Design the upright mount that holds a 22 g motor and a fixed 2 mm gear shaft in a toy locomotive, 2,000 a year. It fills a 3 mm wide plane along the body, and the finished drive must drop in from above.

With x forward from the driving axle and z from the ground, the motor's centre is at x 24.0, z 21.7. Its can is 24.4 mm across, with a 6 mm boss, two M2 threads 17 mm apart on a vertical line, and a 6 mm pinion already on its shaft. The gear shaft is at x 11.4, z 22.8, and takes about 2 N from the gears; its outer end sits in the body's left side, which is pushed on from the left once the drive is in. The turning 2 mm driving axle passes at z 17.5.

The floor's top is at z 24.5. It is open from x -11 to 36.7 and has a slot 6 mm long at x 43. The rear plate's face is at x -11, with a slot 6 mm high at z 24.5; it is pushed on from behind once the drive is in. A 3 mm bulkhead crosses at x 22.5, notched from below up to z 37.25.

The distance between motor and gear shaft sets how the teeth mesh, so both belong on one piece. I cut it from 3 mm plywood by laser and drill its four holes in one jig.

A disc as wide as the can backs the motor's face. The 6.1 mm hole centres the boss and also lets the 6 mm pinion through, so the pinion can be pressed on before the motor is mounted. Two 2.2 mm holes take the M2 screws. The gear shaft is pressed into a 1.9 mm hole.

From the disc, an arm 6 mm high at its rear end runs back to the rear plate and clears the driving axle by 2.5 mm. A foot ahead of the disc rests on the floor with a tab in its slot. The top rises to z 39.5 and is notched down to z 37.25, where the bulkhead laps into it and keeps the plate from lifting. Nothing hooks under the floor, so the whole drive drops straight in.

The part in CadQuery (millimetres):

```python
"""Motor plate. Carries the motor and the lay shaft. It stands on the floor, tabbed into that and the rear plate, under the bulkhead.
Drawn lying flat: x runs forward from the driving axle, and y is the height from the ground."""

import math
import cadquery as cq

T = 3  # sheet; the slots are cut to each batch's measured thickness
GRIP = 0.08  # a slot is this much under its tab
PLAY = 0.3  # between cut edges that only guide or pass
LEAD_IN = 0.4  # chamfer on tabs and the top notch's mouth
SHORT_TAB = 6
PRESS_BORE = 1.9  # plywood that grips a plain rod; drilled, as it is too fine for the laser in this sheet
DRIVER_D = 35
DRIVER_Z = DRIVER_D / 2
CAB_X = (-11, 31)
DECK_Z = 21.5  # underside of the floor
END_TABS_Z = (24.5, 36.5)
BULKHEAD_X = 22.5
MODULE = 0.5
PINION_TEETH = 10
GEAR_TEETH = 40
MESH_PLAY = 0.1  # the driving axle rides this far toward the lay shaft in its holes
CENTRES = MODULE * (PINION_TEETH + GEAR_TEETH) / 2 + MESH_PLAY
LAY_ANGLE = 25  # from the driving axle to the lay shaft, above straight ahead
MOTOR_ANGLE = -5  # from the lay shaft to the motor
SCREW_ANGLE = 90  # of the line through the motor's screws and tags
LAY_X = CENTRES * math.cos(math.radians(LAY_ANGLE))
LAY_Z = DRIVER_Z + CENTRES * math.sin(math.radians(LAY_ANGLE))
MOTOR_X = LAY_X + CENTRES * math.cos(math.radians(MOTOR_ANGLE))
MOTOR_Z = LAY_Z + CENTRES * math.sin(math.radians(MOTOR_ANGLE))
MOTOR_D = 24.4
MOTOR_BOSS_HOLE = 6.1
MOTOR_SCREW_R = 8.5
MOTOR_SCREW_HOLE = 2.2
PLATE_TAB_X = 43  # its tab in the floor
PLATE_TOP = 39.5
BRIDGE_Z = 35  # the bulkhead's underside, over the can
LAP_Z = (BRIDGE_Z + PLATE_TOP) / 2  # bulkhead and motor plate are halved into each other


def tenon(width, height):
    """A tab, its corners chamfered to lead it in."""
    return cq.Workplane("XY").box(width, height, T, centered=(True, True, False)).edges("|Z").chamfer(LEAD_IN)


deck, front = DECK_Z + T, PLATE_TAB_X + SHORT_TAB / 2 + T
arm = [END_TABS_Z[0] + way * SHORT_TAB / 2 for way in (-1, 1)]  # passes over the driving axle
lap = [BULKHEAD_X + way * (T - GRIP) / 2 for way in (-1, 1)]
crown = [BULKHEAD_X + way * 1.5 * T for way in (-1, 1)]

notch = (
    cq.Workplane("XY")
    .polyline([(lap[0], LAP_Z), (lap[1], LAP_Z), (lap[1], PLATE_TOP - LEAD_IN), (lap[1] + LEAD_IN, PLATE_TOP),
               (lap[0] - LEAD_IN, PLATE_TOP), (lap[0], PLATE_TOP - LEAD_IN)])
    .close()
    .extrude(T)
)

plate = (
    cq.Workplane("XY")
    .polyline([(CAB_X[0], arm[0]), (0, arm[0]), (MOTOR_X - MOTOR_SCREW_R, MOTOR_Z - MOTOR_SCREW_R), (MOTOR_X, deck), (front, deck), (front, deck + T),
               (crown[1], PLATE_TOP), (crown[0], PLATE_TOP), (0, arm[1]), (CAB_X[0], arm[1])])
    .close()
    .extrude(T)
    .union(tenon(2 * T, SHORT_TAB).translate((CAB_X[0], END_TABS_Z[0], 0)))
    .union(tenon(SHORT_TAB, 2 * (T - PLAY)).translate((PLATE_TAB_X, deck, 0)))
    .cut(notch)
    .union(cq.Workplane("XY").center(MOTOR_X, MOTOR_Z).circle(MOTOR_D / 2).extrude(T))
)

plate = (
    plate.faces(">Z").workplane(origin=(MOTOR_X, MOTOR_Z, 0))
    .hole(MOTOR_BOSS_HOLE)  # centres the boss of a 300 motor, and lets its pinion through
    .polarArray(MOTOR_SCREW_R, SCREW_ANGLE, 360, 2)
    .hole(MOTOR_SCREW_HOLE)  # its two M2 screws
    .faces(">Z").workplane(origin=(LAY_X, LAY_Z, 0))
    .hole(PRESS_BORE)
)

result = plate
```
